- The rotating end of a robot arm, to which tools are bolted. 400 a year.
- Datum: the tool face; depths run back into the arm.
- Tool side, ISO 9409-1-31.5-4-M5: 40 h8 spigot, 20 H7 recess, four M5 on a 31.5 circle, one 5 H7 dowel hole on the same circle.
- Bearing: 25 × 41 × 8, from 13 to 21 deep; its inner ring is clamped from both sides, with a 0.2 mm shim in front.
- Lip seal: 40 mm bore, 7 to 11 deep, runs on this part.
- The fixed ring that carries the seal reaches in to 36.6 mm across, from 11.8 to 12.8 deep, and widens to 41 at 11 deep. This part turns inside it and must not touch it.
- Gear: a cup with an 11 mm bore is clamped from behind by six M3 on a 17 circle, through a spacer whose face lies 21 deep and a 0.1 mm friction shim.
- The gear's room behind needs a grease point that can be reached from the tool side.
- Load: 3 kg payload, 23 N·m peak torque. Dust and spatter in front.

Short threads, a bearing seat and a running seal on one small piece call for steel: C45, turned, gas nitrocarburised and finished in black oxide. Bearing seat and 40 mm spigot are cut in one chucking, so the tool runs true to the bearing.

The seal's track sets the treatment. Only turned and blackened, it would have about 200 HB and a fine spiral that can carry grease out, while a lip with dust in front wants about 55 HRC and no spiral. So the track is polished without feed in that same chucking, and the part is then gas nitrocarburised, with a black oxide finish in place of plain blackening. The treatment roughens the track and adds some 0.005 mm to each face, so the track is lightly polished again without feed, to Ra 0.2 to 0.8. All fits hold after treatment: before it, fitted outside diameters are cut 0.01 mm smaller and fitted holes 0.01 mm larger. The back face, 20.9 deep, is kept soft under stop-off paste: the friction shim's diamonds must bite into it, or the gear could slip at peak torque.

The spigot serves twice. Its front 7 mm centres the tool, and the seal runs on the part behind. A 29 mm shoulder 12.8 deep clamps the bearing's inner ring through the shim. The 25 mm seat ends at 20.9, which leaves exactly the 0.1 mm for the friction shim. A 10.98 mm pilot goes on into the cup.

The M5 threads are 7 deep. Their drill then stops about 1 mm short of the greased back face, so no hole leaks. A 3 mm channel runs along the axis to the gear, closed by an M5 plug in the floor of the recess.

The model, in OpenSCAD:

```openscad
// Tool flange. Its axis is Z; the tool face lies at z = 83, and depths run from there toward z = 0.

$fn = 96;
eps = 0.01;

WRIST = 83;
LEAD = 0.5;
PITCH = [[3, 0.5], [4, 0.7], [5, 0.8], [6, 1], [8, 1.25], [10, 1.5]];
CLOSE_FIT = 0.02;  // play of a pilot that centres a cup set
// a laminated shim, peeled to the measured gap; a diamond-coated shim in a face that carries torque
PEEL = 0.2;
FRICTION_SHIM = 0.1;

// Strain wave component set
C14_WIDTH = 6;
C14_CUP = 18.5;
C14_BOSS_PCD = 17;
CUP_BORE = 11;
CUP_SCREWS = 6;
CROSSED_ROLLER = [25, 41, 8];
J6_MOTOR = 26;
J6_ADAPTER = 9;
J6_SEAT = J6_MOTOR + J6_ADAPTER + C14_WIDTH;
J6_BEARING = 62;
J6_LIP = [18.3, 1];
// ISO 9409-1-31.5-4-M5
FLANGE_D = 40;
FLANGE_RECESS = 20;
FLANGE_PCD = 31.5;
FLANGE_PIN = 5;

J6_BOSS = J6_SEAT + C14_CUP;
J6_SHOULDER = J6_BEARING + CROSSED_ROLLER[2] + PEEL;
FLANGE_BACK = J6_BEARING + FRICTION_SHIM;

module ring(d, count, start = 0) {
    for (k = [0 : count - 1])
        rotate(start + 360 * k / count) translate([d / 2, 0, 0]) children();
}

// A blind hole is drilled a little deeper than end.
module blind_hole(top, end, d, drill, extra) {
    depth = abs(top - end);
    translate([0, 0, top]) rotate([top > end ? 180 : 0, 0, 0])
        rotate_extrude()
            polygon([
                [0, -eps], [d / 2, -eps], [d / 2, depth],
                [drill / 2, depth], [drill / 2, depth + extra],
                [0, depth + extra + drill / 2 / tan(70)]
            ]);
}

module tapped(top, end, size) {
    pitch = lookup(size, PITCH);
    blind_hole(top, end, size, size - pitch, 3 * pitch);
}

module reamed(top, end, d) {
    blind_hole(top, end, d, d - 0.2, 1);
}

// Sizes are those after gas nitrocarburising. The seal's track on the 40 mm spigot is polished without feed before and after it;
// the face at FLANGE_BACK is stopped off, so that the friction shim can bite.
module tool_flange() {
    pilot = (CUP_BORE - CLOSE_FIT) / 2;
    journal = CROSSED_ROLLER[0] / 2;
    rim = FLANGE_D / 2;
    recess = FLANGE_RECESS / 2;
    rotate_extrude()
        polygon([
            [0, J6_BOSS - 2.5],
            [pilot - LEAD, J6_BOSS - 2.5], [pilot, J6_BOSS - 2.5 + LEAD],
            [pilot, FLANGE_BACK],
            [journal - LEAD, FLANGE_BACK], [journal, FLANGE_BACK + LEAD],
            [journal, J6_SHOULDER],
            [14.5, J6_SHOULDER], [14.5, J6_SHOULDER + 1.5],
            [J6_LIP[0], J6_SHOULDER + 1.5], [rim, J6_SHOULDER + 2.5],
            [rim, WRIST - LEAD], [rim - LEAD, WRIST],
            [recess + LEAD, WRIST], [recess, WRIST - LEAD],
            [recess, WRIST - 6], [0, WRIST - 6]
        ]);
}

difference() {
    tool_flange();

    // tool screws
    ring(FLANGE_PCD, 4, 45) tapped(WRIST, WRIST - 7, 5);

    // tool dowel
    translate([-FLANGE_PCD / 2, 0, 0]) reamed(WRIST, WRIST - 6, FLANGE_PIN);

    // grease plug
    tapped(WRIST - 6, WRIST - 12.5, 5);

    // grease way
    translate([0, 0, J6_BOSS - 2.5 - eps])
        cylinder(d = 3, h = WRIST - 6 - (J6_BOSS - 2.5) + 2 * eps);

    // flexspline screws
    ring(C14_BOSS_PCD, CUP_SCREWS) tapped(FLANGE_BACK, J6_BEARING + 8, 3);
}
```
